In each front corner of an air cylinder, one nut has to serve two screws. It stands in a counterbore 10 mm wide and 20.5 mm deep, on an aluminium floor with a 6.4 mm hole. From that floor as datum, an M6 tie rod comes up 7 mm from below, and tightening the nut to 6.5 N·m loads it with about 5.4 kN. From above, an M6 mounting screw ends 7.5 to 9.5 mm over the floor, needs at least 6 mm of thread and is tightened to 5 N·m. A bracket lies flat on the mouth of the counterbore, so nothing may stand out. The nut must turn with a hand key from the front. Four go into each cylinder, 6,000 a year.

A plain hexagon would leave no room for a socket spanner in a 10 mm hole, so this is a round sleeve, 9.7 mm across, driven from inside. The socket is 6.1 mm across flats: it takes a 6 mm key, and the M6 mounting screw still passes through it.

The sleeve is 18.5 mm long, 2 mm below the mouth. Below the 3 mm socket, 15.5 mm is threaded; the tie rod uses 7 mm and 8.5 mm stays free. A mounting screw that stops 9.5 mm up still has 6 mm.

Edges broken by only 0.2 mm keep the seat at about 36 mm², so 5.4 kN presses the aluminium with 151 MPa.

The shape has no undercut, so it is cold headed from C10C steel with its socket, then pierced, tapped and nickel plated. At 6,000 a year that repays a small tool.

CAD program (CadQuery, mm):

```python
"""Sleeve nut. Takes the tie rod from behind and an M6 mounting screw from the front."""

import math

import cadquery as cq

SEAT_EDGE = 0.2
COUNTERBORE_D = 10
TIE_HOLE_D = 6.4
TIE_THREAD = 6
SLEEVE_D, SOCKET_AF = COUNTERBORE_D - 0.3, 6.1  # for a 6 mm hexagon key
SLEEVE_L, SOCKET_L = 18.5, 3  # 8.5 of thread stays free

nut = (
    cq.Workplane("XY")
    .circle(SLEEVE_D / 2)
    .extrude(SLEEVE_L)
    .edges("%CIRCLE")
    .chamfer(SEAT_EDGE)
    .faces("<Z")
    .workplane()
    .cskHole(TIE_THREAD, TIE_HOLE_D, 90)
    .faces(">Z")
    .workplane()
    .polygon(6, SOCKET_AF / math.cos(math.pi / 6))
    .cutBlind(-SOCKET_L)
)

result = nut
```
